- Takes the motion of a servo to a hollow shaft that tilts a drone's tail rotor. Servo and shaft lie end to end on nearly the same axis, and must turn by equal angles.
- Datum: the shaft's axis and its front end, seen from the nose.
- Shaft: 9.98 mm outside, with a 3.1 mm hole in its upper wall 5 mm behind the front end. A spacer ring's face lies 8 mm behind the front end.
- Servo horn: ball 14 mm from the axis, 40° to one side of straight down.
- Bought ball link, 18 mm between centres, and a ball stud with an M3 thread.
- Three motor leads leave the shaft's open front and turn aside at axis height.
- Above, from 7.5 mm over the axis, there is an opening 17 mm wide.
- Servo torque 0.4 N m at stall; swing ±35°. 100 a year.

The lever mirrors the servo's horn: its ball is also 14 mm from the axis and 40° from straight down, on the other side. The balls are then 2 × 14 × sin 40° = 18 mm apart, which suits the link, and both arms turn alike. At rest the link hangs 10.7 mm below the axis, clear of the leads. At stall it pulls with 0.4 N m / 10.7 mm = 37 N.

The outline is flat, so it is laser-cut from aluminium sheet. The bore and the threads are finished in a jig. A hub of 7.5 mm radius leaves 2.5 mm round the 10 mm bore, which is bonded to the shaft.

A key screw through the shaft's wall backs up the bond. It needs an M3 thread in the sheet's edge, and 6 mm sheet leaves 1.5 mm on either side of it. For this the hub has a short lug, 6.4 mm wide and up to 10 mm above the axis, which swings in the opening overhead.

The model, in FreeCAD:

```python
"""Tilt lever. The shaft's axis is z, which points to the tail; x points right and y down. z = 0 is the lever's front face, 2 mm behind the shaft's front end."""

import math
import FreeCAD as App
import Part
from FreeCAD import Vector

BEARING_BORE = 10
LEVER_R, LEVER_ANGLE, LEVER_T, LEVER_HUB, LEVER_TIP = 14, 40, 6, 7.5, 3.2  # horn and lever stand this far to either side of the bottom
KEY_TOP = 10
SINK = 0.2


def polar(radius, angle):
    return Vector(radius * math.cos(math.radians(angle)), radius * math.sin(math.radians(angle)), 0)


LEVER_END = polar(LEVER_R, 90 - LEVER_ANGLE)

# hub and lever, drawn along x and then turned to the lever's angle
hub = Part.makeCylinder(LEVER_HUB, LEVER_T)
a, b = Vector(0, -LEVER_TIP, 0), Vector(LEVER_R, -LEVER_TIP, 0)
c, d = Vector(LEVER_R, LEVER_TIP, 0), Vector(0, LEVER_TIP, 0)
outline = Part.Wire([
    Part.LineSegment(a, b).toShape(),
    Part.Arc(b, Vector(LEVER_R + LEVER_TIP, 0, 0), c).toShape(),
    Part.LineSegment(c, d).toShape(),
    Part.LineSegment(d, a).toShape(),
])
lever = Part.Face(outline).extrude(Vector(0, 0, LEVER_T))
for shape in (hub, lever):
    shape.rotate(Vector(0, 0, 0), Vector(0, 0, 1), 90 - LEVER_ANGLE)

key = Part.makeBox(2 * LEVER_TIP, KEY_TOP, LEVER_T, Vector(-LEVER_TIP, -KEY_TOP, 0))
part = hub.multiFuse([lever, key]).removeSplitter()

# upright edges where the key and the lever meet the hub
corners = [
    e for e in part.Edges
    if abs(e.CenterOfMass.z - LEVER_T / 2) < 0.01
    and abs(math.hypot(e.CenterOfMass.x, e.CenterOfMass.y) - LEVER_HUB) < 0.01
]
part = part.makeFillet(1.5, corners)

part = part.cut(Part.makeCylinder(BEARING_BORE / 2, LEVER_T))
part = part.cut(Part.makeCone(BEARING_BORE / 2, BEARING_BORE / 2 + SINK, SINK, Vector(0, 0, LEVER_T - SINK)))
part = part.cut(Part.makeCylinder(3 / 2, LEVER_T, LEVER_END))  # M3
part = part.cut(Part.makeCylinder(3 / 2, KEY_TOP, Vector(0, -KEY_TOP, LEVER_T / 2), Vector(0, 1, 0)))  # M3

result = part
Part.show(result)
```
